Two thin sensors have to be held in the middle of a gas main, guarded from knocks, and drawn out through a seal for cleaning. This part carries them and leads their wires up to the meter's head.

Heights are from the tip:
- The sensors are 1.8 mm thick, 2.3 mm either side of the axis, from 12 to 78 mm. Gas must cross them square to the plane through both.
- They hang from a round carrier, 12.4 mm across, from 78 to 102 mm, with a 0.4 mm chamfer on top. It is pushed in from the tip and welded.
- A disc of 12.4 x 1.5 mm closes the tip.
- The head's neck has a 15.1 mm socket, from 405 to 420 mm, and is welded on.
- Outside slide a PTFE seal for 15 mm diameter, a 15.2 mm passage and a 16 mm valve bore. Nothing may cut the seal.

Gas: 24 bar on test, a thrust of 425 N, up to 200 °C. In service on a 25 mm branch, the head's centre stands up to 297 mm above the clamp. 3,000 a year.

The guard has to pass a 15 mm seal, so a wider cage round the sensors is ruled out. The tube's own end becomes the guard. It is stock tube of 15 x 1.5 mm in 316L, which welds well, sawn to 420 mm.

- **Window:** milled through from both sides, 12.4 mm wide, from 1.5 to 78 mm. It leaves 3 mm between each sensor and its leg.
- **Legs:** the window alone would leave them 8.4 mm wide, running out to knife edges. Flattening the tube's sides to 7 mm leaves edges about 0.4 mm thick, which can be brushed smooth for the seal's sake.
- **Ramps:** 45 degrees, from 84 to 88 mm, lead the full tube back into the seal. The ring at the tip follows the window into the seal as the probe is drawn out, and a square upper edge, at 1.5 mm, could cut it. So between the legs that edge has a 0.4 mm chamfer like the lower one's, brushed smooth, which leaves 0.7 mm of the ring at full diameter.
- **Socket:** reamed to 12.5 mm up to 101.8 mm. The carrier's chamfer lands on the step, which sets its height.

The thrust gives only 425 / 54 mm² = 8 MPa in the reamed part. Side load is the weak spot: the cold tube yields at 196 mm³ x 170 MPa = 33 N m, a push of 112 N on the head. At 200 °C the yield point is only about 120 MPa, which leaves 24 N m, or 79 N. Someone leaning on the head can exceed that and bend the tube, so wherever this could happen the head needs a stay to the main.

CAD program (FreeCAD, mm):

```python
"""Probe tube. Its lower end is the sensors' guard: two legs and a ring of its own wall, so that nothing stands over the tube's diameter."""

import FreeCAD as App
import Part
from FreeCAD import Vector

TUBE_D, TUBE_BORE, TUBE_L = 15, 12, 420
GUARD_L, END_T, WINDOW_W, WINDOW_R, LEG_W = 88, 1.5, 12.4, 2.2, 7
RAMP_Z = GUARD_L - (TUBE_D - LEG_W) / 2
CARRIER_Z0 = 78
CARRIER_Z1 = 102
SOCKET_Z = CARRIER_Z1 - 0.2  # the carrier's chamfer lands on the end of the reamed bore
TUBE_SOCKET = 12.5
TIP_EDGE = 0.4  # chamfer on the lower and upper edge of the ring at the tip

tube = Part.makeCylinder(TUBE_D / 2, TUBE_L)
tube = tube.makeChamfer(TIP_EDGE, [e for e in tube.Edges if e.CenterOfMass.z < 0.01])
tube = tube.cut(Part.makeCylinder(TUBE_BORE / 2, TUBE_L))
tube = tube.cut(Part.makeCylinder(TUBE_SOCKET / 2, SOCKET_Z))  # reamed for the carrier

# the ramps lead the full tube back into the PTFE seal
ring_z = END_T - 2 * TIP_EDGE  # the cut starts here, outside the ring
profile = Part.makePolygon([
    Vector(-TUBE_D, LEG_W / 2, ring_z),
    Vector(-TUBE_D, TUBE_D, ring_z),
    Vector(-TUBE_D, TUBE_D, GUARD_L + TUBE_D / 2),
    Vector(-TUBE_D, LEG_W / 2, RAMP_Z),
    Vector(-TUBE_D, LEG_W / 2, ring_z),
])
side = Part.Face(profile).extrude(Vector(2 * TUBE_D, 0, 0))
# the cone spares the ring and chamfers its upper edge, so that it can't cut the seal on the way out
side = side.cut(Part.makeCone(TUBE_D / 2 + TIP_EDGE, TUBE_D / 2 - TIP_EDGE, 2 * TIP_EDGE, Vector(0, 0, ring_z)))
tube = tube.cut(side)
tube = tube.cut(side.mirror(Vector(0, 0, 0), Vector(0, 1, 0)))

window = Part.makeBox(WINDOW_W, 2 * TUBE_D, CARRIER_Z0 - END_T, Vector(-WINDOW_W / 2, -TUBE_D, END_T))
window = window.makeFillet(WINDOW_R, [e for e in window.Edges if abs(e.CenterOfMass.y) < 0.01])
tube = tube.cut(window)

result = tube.removeSplitter()
Part.show(result)
```
